Design one half of a toy robot's arm, split in the plane y = 0. The arm hangs from a shoulder that a child turns by hand about x. Origin: shoulder centre; x outward, z up.

- Torso socket: ball room of radius 6.5, ending at x = -4.2.
- Beyond it, a room of radius 4.4 to x = -5.05 for a friction ring, 5 bore × 1.5 thick, to be squeezed by about a fifth.
- Then a 5.3 bore to x = -6.6, with free room behind it to x = -8.5. The torso closes round the arm from front and back.
- The torso's side reaches x = 0.4. The arm ends in a closed fist, at most 40 below the shoulder.
- The other half brings two pins, 1.4 across and 2 long, at (x, z) = (0.8, 0) and (9, -21.5). They only locate it; the halves are solvent-cemented at the split.
- One pair of shapes must make both left and right arms.
- Load: 10 N at the fist, any direction.

We need 400,000 a year.

One pair of moulds has to serve both sides, so the arm is alike front and back. Turned half round about the vertical, it becomes the other arm. It is ABS, injection moulded and drawn square to the split, with 1.5 mm walls. The gate sits on the peg's flange, which the torso hides.

The shoulder ball has a radius of 6.3 mm, 0.2 mm clear of its socket. Its inner side leaves about 1.2 mm for the 1.5 mm ring, which gives the squeeze. Half of a 5.1 mm peg passes the bore. Its 7 mm flange, 1.5 mm thick, sits behind the seat and keeps the arm in.

The fist's tip is 34.6 mm down, so 10 N sideways puts 346 N mm on the joined peg. With its 2 mm bore the section modulus is 12.7 mm³, which gives 27 MPa against about 40 for ABS.

Two sockets of 1.6 mm, 3 mm deep in 3.4 mm posts, take the pins. Panel line, dimples and elbow tab are styling.

The part in build123d (millimetres):

```python
"""Arm socket half. The arm half with two sockets."""

import math
from bisect import bisect
from functools import cache
from itertools import accumulate
from build123d import *

WALL = 1.5  # the arm's skin, and the flange of its peg
DRAFT = 1
SKIN_DRAFT = 2
GAP = 0.2  # between mouldings
LINE_W, LINE_DEPTH, PAST_SEAM = 0.6, 0.4, 0.6  # V-shaped panel lines, and how far they run on past the seam
BALL_R = 6.3
BALL_FLAT = 4.0
BALL_RING_R = 3.7
UPPER_ARM = [(-17.0, 3.7, 11.4, -3.9, 2), (-13.3, 3.3, 11.0, -3.8, 2), (-10.4, 2.8, 10.1, -3.6, 2), (-7.6, 2.3, 8.9, -3.3, 2),
             (-4.5, 1.3, 7.1, -3.0, 2), (-1.0, -0.8, 4.9, -2.8, 2)]
FOREARM = [(-32.2, 9.0, 12.4, -1.6, 2), (-31.7, 6.8, 13.5, -3.1, 2), (-30.6, 5.0, 14.5, -4.4, 2), (-29.2, 3.7, 15.4, -5.4, 2),
           (-26.3, 2.2, 16.4, -6.5, 2), (-23.4, 1.4, 16.6, -7.0, 2), (-20.5, 1.3, 16.0, -7.0, 2), (-17.6, 1.8, 14.8, -6.3, 2),
           (-15.2, 2.6, 13.1, -5.2, 2), (-13.9, 3.1, 11.8, -4.4, 2)]
FIST, FIST_R = (7.9, -29.3), 5.3
WRIST, WRIST_R = (4.2, -36.2), 9.1  # the arc at which the forearm ends over the fist
ELBOW_TAB = [(5.2, -14.4), (9.9, -14.4), (8.8, -12.2), (6.3, -12.2)]
PLATE_LINE = [(10.5, -13.4), (11.9, -16.2), (12.7, -19.4), (14.6, -21.7), (14.6, -25.5), (13.8, -28.2), (12.1, -30.1), (11.3, -30.9)]
DIMPLES, DIMPLE_D = [(13.1, -22.1), (12.8, -24.8)], 1.2
PEG_D, PEG_BORE, PEG_FLANGE_D, SEAT_L = 5.1, 2, 7, 2.4  # bearing of the shoulder
SQUEEZE = 0.3
PEG_FLANGE_X = -(BALL_FLAT + GAP + SEAT_L + 0.03)  # the ring draws the flange up to the seat
ARM_PINS, ARM_PIN_D = [(0.8, 0), (9, -21.5)], 1.4
UP = (0, 0, 1)
FRONT = (0, -1, 0)


def across(y):
    """A sketch plane in x and z at that y; it looks to the front."""
    return Plane.XZ.offset(-y)


def panel_line(body, line, way):
    """The cutter of a V-groove in a body's skin. The line is drawn inside the body, and thrown out that way."""
    skin = body.faces().sort_by(SortBy.AREA)[-1]
    runs = Wire.combine(skin.intersect(Shell.extrude(line.wire(), Vector(way) * 30)).edges(), 1e-3).sort_by(SortBy.LENGTH)[-1].order_edges()
    counts = [math.ceil(run.length / 2) for run in runs]
    stops, sections = [*(run @ (k / count) for run, count in zip(runs, counts) for k in range(count)), runs[-1] @ 1], []
    for before, at, after in zip([stops[0], *stops], stops, [*stops[1:], stops[-1]]):
        out = skin.normal_at(at)
        side = out.cross(after - before).normalized() * LINE_W
        sections.append(Wire.make_polygon([at - out * LINE_DEPTH, at + out * LINE_DEPTH + side, at + out * LINE_DEPTH - side]))
    flanks = [face for last, count in zip(accumulate(counts), counts) for face in Shell.make_loft(sections[last - count:last + 1]).faces()]
    return Solid(Shell([Face(sections[0]), *flanks, Face(sections[-1])]))


def inset(rows, wall):
    """The rows of the surface that lies one wall further in."""
    out, signs = [], (1, -1, 1, -1)
    for before, row, after in zip([rows[0], *rows], rows, [*rows[1:], rows[-1]]):
        closing = sum(s * (b - a) for s, a, b in zip(signs, before[1:4], after[1:4])) / 3
        lean = math.atan2(closing, after[0] - before[0])
        out.append((row[0] - wall * math.sin(lean), *(v + s * wall * math.cos(lean) for s, v in zip(signs, row[1:-1])), row[-1]))
    return out


def even(rows, count):
    """Rows at even steps, on smooth curves that pass through the given ones and never overshoot them."""
    steps = [math.hypot(b[0] - a[0], max(abs(v - u) for u, v in zip(a[1:-1], b[1:-1]))) for a, b in zip(rows, rows[1:])]
    rates = [[(v - u) / h for u, v in zip(a, b)] for a, b, h in zip(rows, rows[1:], steps)]
    slopes = [rates[0], *([2 * p * q / (p + q) if p * q > 0 else 0 for p, q in zip(a, b)] for a, b in zip(rates, rates[1:])), rates[-1]]
    run, out = [0, *accumulate(steps)], []
    for s in (run[-1] * i / (count - 1) for i in range(count)):
        k = min(bisect(run, s), len(steps)) - 1
        t, h = (s - run[k]) / steps[k], steps[k]
        out.append([(1 + 2 * t) * (1 - t) ** 2 * a + t * (1 - t) ** 2 * h * p + t * t * (3 - 2 * t) * b + t * t * (t - 1) * h * q
                    for a, b, p, q in zip(rows[k], rows[k + 1], slopes[k], slopes[k + 1])])
    return out


def oval(degrees, fullness):
    """A point of the unit oval: fullness 2 is a circle, more is squarer."""
    c, s = math.cos(math.radians(degrees)), math.sin(math.radians(degrees))
    r = (abs(c) ** fullness + abs(s) ** fullness) ** (-1 / fullness)
    return r * c, r * s


def front_half(rows, wall=0.0, count=14):
    """The front half of a body that is parted at y = 0. It has draft from there, and runs on a little past the parting."""
    sections, lean = [], math.tan(math.radians(SKIN_DRAFT))
    for z, x0, x1, y0, fullness in even(inset(rows, wall), count):
        bow = [(1, -0.25), *(oval(a, fullness) for a in range(0, 181, 15)), (-1, -0.25)]
        points = [((x0 + x1) / 2 + ((x1 - x0) / 2 + lean * y0 * v) * u, y0 * v, z) for u, v in bow]
        sections.append(Wire([Edge.make_spline(points, parameters=list(range(len(points)))), Edge.make_line(points[-1], points[0])]))
    return Solid.make_loft(sections)


def ball_profile(radius, flat):
    """Half the outline of a shoulder ball, whose inner side is cut off by a shallow cone."""
    edge = flat - 0.2
    with BuildSketch() as profile:
        with BuildLine():
            corner = (-edge, math.sqrt(radius ** 2 - edge ** 2))
            ThreePointArc((radius, 0), (0, radius), corner)
            Polyline(corner, (-flat, 0), (radius, 0))
        make_face()
    return profile.sketch


def forearm(wall=0.0):
    with BuildPart() as body:
        add(front_half(FOREARM, wall))
        with BuildSketch(Plane((WRIST[0], 0, WRIST[1]))):
            with BuildLine():
                rim = ThreePointArc((WRIST_R + wall, 3), (WRIST_R + wall + 0.3, -4), (WRIST_R + wall + 1.6, -7.5))
                Polyline(rim @ 1, (0, -7.5), (0, 3), rim @ 0)
            make_face()
        revolve(axis=Axis((WRIST[0], 0, WRIST[1]), (0, 1, 0)), mode=Mode.SUBTRACT)
    return body.part


def ball_and_fist(wall=0.0):
    with BuildPart() as balls:
        with BuildSketch():
            add(ball_profile(BALL_R - wall, BALL_FLAT - wall))
        revolve(axis=Axis.X)
        with Locations((FIST[0], 0, FIST[1])):
            Sphere(FIST_R - wall, rotation=(90, 0, 90))
    return balls.part


@cache
def arm_body(wall):
    """Shoulder ball, upper arm, forearm and fist, that far under the skin."""
    with BuildPart() as body:
        add(forearm(wall))
        add(front_half(UPPER_ARM, wall, count=8))
        add(ball_and_fist(wall))
    return body.part


@cache
def arm_shell():
    """The front half of the left arm."""
    with BuildLine(across(PAST_SEAM)) as plate:
        Polyline(PLATE_LINE)
    skin = front_half(FOREARM)
    with BuildPart() as shell:
        add(forearm())
        add(panel_line(skin, plate, FRONT), mode=Mode.SUBTRACT)
        for x, z in DIMPLES:
            at, out = skin.find_intersection_points(Axis((x, 0, z), FRONT))[-1]
            with Locations(Plane(at + out * GAP, x_dir=out, z_dir=out.cross(Vector(UP)))):
                Sphere(DIMPLE_D / 2, rotation=(0, 90, 0), mode=Mode.SUBTRACT)
        add(front_half(UPPER_ARM, count=8))
        add(ball_and_fist())
        with BuildSketch():  # ring round the button on the shoulder
            with PolarLocations(BALL_R, 1, math.degrees(math.asin(BALL_RING_R / BALL_R)) - 90):
                Polygon((-LINE_DEPTH - 0.1, 0), (LINE_DEPTH, -LINE_W), (LINE_DEPTH, LINE_W), align=None)
        revolve(axis=Axis.Y, mode=Mode.SUBTRACT)
        with BuildPart():  # tab over the elbow
            with BuildSketch(across(-2.8)):
                Polygon(*ELBOW_TAB, align=None)
            extrude(amount=2, taper=8)
            add(front_half(UPPER_ARM, -0.5, count=8), mode=Mode.INTERSECT)
        with BuildSketch():  # hollow peg, whose flange has a lead-in for the seat
            Polygon((0, 0), (0, PEG_D / 2), (PEG_FLANGE_X, PEG_D / 2), (PEG_FLANGE_X, PEG_FLANGE_D / 2 - SQUEEZE), (PEG_FLANGE_X - SQUEEZE, PEG_FLANGE_D / 2),
                    (PEG_FLANGE_X - WALL, PEG_FLANGE_D / 2), (PEG_FLANGE_X - WALL, 0), align=None)
        revolve(axis=Axis.X)
        split(bisect_by=Plane.XZ)
        with BuildPart(mode=Mode.SUBTRACT):  # the room, less the posts of the locating pins
            add(arm_body(WALL))
            with BuildSketch(Plane.YZ):
                Circle(PEG_BORE / 2)
            extrude(amount=PEG_FLANGE_X)
            with BuildSketch(Plane.XZ):
                with Locations(ARM_PINS):
                    Circle(ARM_PIN_D / 2 + 1)
            extrude(amount=8, taper=-DRAFT, mode=Mode.SUBTRACT)
    return shell.part


with BuildPart() as half:
    add(arm_shell())
    with BuildSketch(Plane.XZ):
        with Locations(ARM_PINS):
            Circle((ARM_PIN_D + GAP) / 2)
    extrude(amount=3, mode=Mode.SUBTRACT)

result = half.part
```
